Low on each side of a small delivery van, something has to back the lower edge of a thin body skirt between the wheels. Measured from the road, the van's middle line and the midpoint between the axles, the skirt's back lies 648.5 mm out and its lower edge 197 mm up; a hatch begins at 250 mm. Two steel cross bars, 80 mm wide, end 628.5 mm out at heights of 210 to 250 mm, centred 457 mm ahead and 317 mm behind. Two 40 mm wide steel uprights, tied to the floor above, must stand on the part at 245 mm, 600 mm ahead and 550 mm behind. The wheel openings start 720 mm from the midpoint. On the right, a 6 kg battery's shelf rests on top, 202 to 417 mm ahead. Somebody may step on an end with 1 kN. It lives in road spray; 1,600 are needed a year.

The space between the cross bars' ends and the skirt is 20 mm, so a 20 mm wide box section fills it and touches both. I stand it 40 mm high, from 205 to 245 mm, which hides it behind the skirt and gives the adhesive a flat face.

It is 1,400 mm long and stops 20 mm short of each wheel opening. The worst overhang is the rear one, 130 mm past its upright. A 1 kN step there makes 130 N m, and on about 2,040 mm³ that is roughly 64 MPa, well inside S235's 235 MPa with a 2 mm wall.

Mild steel welds straight to the bars and uprights and is coated with them. It needs only a square saw cut at each end. Those ends stay open towards the wheels' spray, and paint hardly reaches into the 16 by 36 mm bore, so paint alone would leave the inside to rust. I therefore have cavity wax sprayed along the whole bore, through a lance from both ends. That is done after painting and once the skirt is glued on, so that no wax gets under the adhesive, but while the wheels are still off and the ends are easy to reach. The open ends also let water out again.

CAD program (CadQuery, mm):

```python
"""Skirt rail, about its own middle, which lies 638.5 mm out from the van's middle line, 225 mm above the road and midway between the axles. y runs aft, z up."""

import cadquery as cq

SLIM = (20, 40, 2)
SKIRT_RAIL_HALF = 700


def tube(section, length):
    """A length of box section."""
    w, h, wall = section
    hollow = (
        cq.Workplane("XY")
        .box(w - 2 * wall, length, h - 2 * wall)
        .edges("|Y")
        .fillet(wall)
    )
    return cq.Workplane("XY").box(w, length, h).edges("|Y").fillet(2 * wall).cut(hollow)


# both ends stay open, for the cavity wax and to let water out
result = tube(SLIM, 2 * SKIRT_RAIL_HALF)
```
